The lifting stage of a glass-handling head has two plastic decks, 84 mm apart, and this part holds them together at each corner; four are needed a year. Each deck is 10 mm thick and has a hole for an M6 screw on the part's vertical centreline. At two corners the part is also the link to a miniature guide carriage, 27 mm wide, whose vertical face lies 11.1 mm outward of that centreline and has four M3 threads, 3.5 mm deep, on a 20 mm square centred 66.7 mm above the lower deck. About 7 kg hangs from the lower deck, payload included, and if the lift runs into its bottom stop one part passes 240 N from the upper deck to the carriage. Inward of the carriage face there is 45 mm of room. The same part should serve all four corners; at one of the two without a carriage, a motor's mounting plate between the decks leaves only 28.5 mm inward of the same plane.

Length and squareness matter here, not strength: 240 N on 22.2 x 38.1 mm is 0.3 MPa. So the part is a piece of standard aluminium flat bar, sawn to 84 mm, with its holes drilled in a jig. Half of the bar's 22.2 mm thickness is the 11.1 mm between screw line and carriage face, so no face needs milling. The 38.1 mm width covers the 27 mm carriage with 5.5 mm to spare on each side. At the corner with the motor plate the bar stays 6 mm clear of it.

Each end has an M6 thread 17 mm deep; an M6 x 25 screw with its washer enters 13.4 mm. Four 3.4 mm holes run through the thickness for M3 x 25 screws, which reach 2.8 mm into the carriage's threads. They pass 10 mm to either side of the centreline and so miss the M6 thread by 5 mm. All four posts get these holes, so there is one part to make. It is anodised black with the threads masked.

The part in FreeCAD (millimetres):

```python
"""Deck post."""

import FreeCAD as App
import Part
from FreeCAD import Vector

CLEAR = {3: 3.4, 4: 4.5, 5: 5.5, 6: 6.6, 8: 9, 12: 13.5}  # ISO 273 medium
PLATE_T = 10
Z_BLOCK_L = 45.4
Z_BLOCK_PITCH = 20
LIFT_STROKE = 225
LIFT_RAIL_FOOT = -40
STAGE_TOP = 131
DECK_POST = (22.225, 38.1, 84)
DECK_POST_TAP = 17
LIFT_BLOCK_H = LIFT_RAIL_FOOT + Z_BLOCK_L / 2 + LIFT_STROKE - STAGE_TOP
X, Z = Vector(1, 0, 0), Vector(0, 0, 1)


def bore(shape, d, depth, points, way):
    """Holes that start at the points and run along a way."""
    return shape.cut([Part.makeCylinder(d / 2, depth, Vector(*point), way) for point in points])


def span(size, middle=0):
    return middle - size / 2, middle + size / 2


def square(pitch, centre=(0, 0)):
    return [(x, y) for x in span(pitch, centre[0]) for y in span(pitch, centre[1])]


thick, wide, high = DECK_POST
post = Part.makeBox(thick, wide, high, Vector(-thick / 2, -wide / 2, 0))
post = bore(post, 6, DECK_POST_TAP, [(0, 0, 0)], Z)
post = bore(post, 6, DECK_POST_TAP, [(0, 0, high)], -Z)
post = bore(post, CLEAR[3], thick, [(-thick / 2, *at) for at in square(Z_BLOCK_PITCH, (0, LIFT_BLOCK_H - PLATE_T))], X)

result = post
Part.show(result)
```
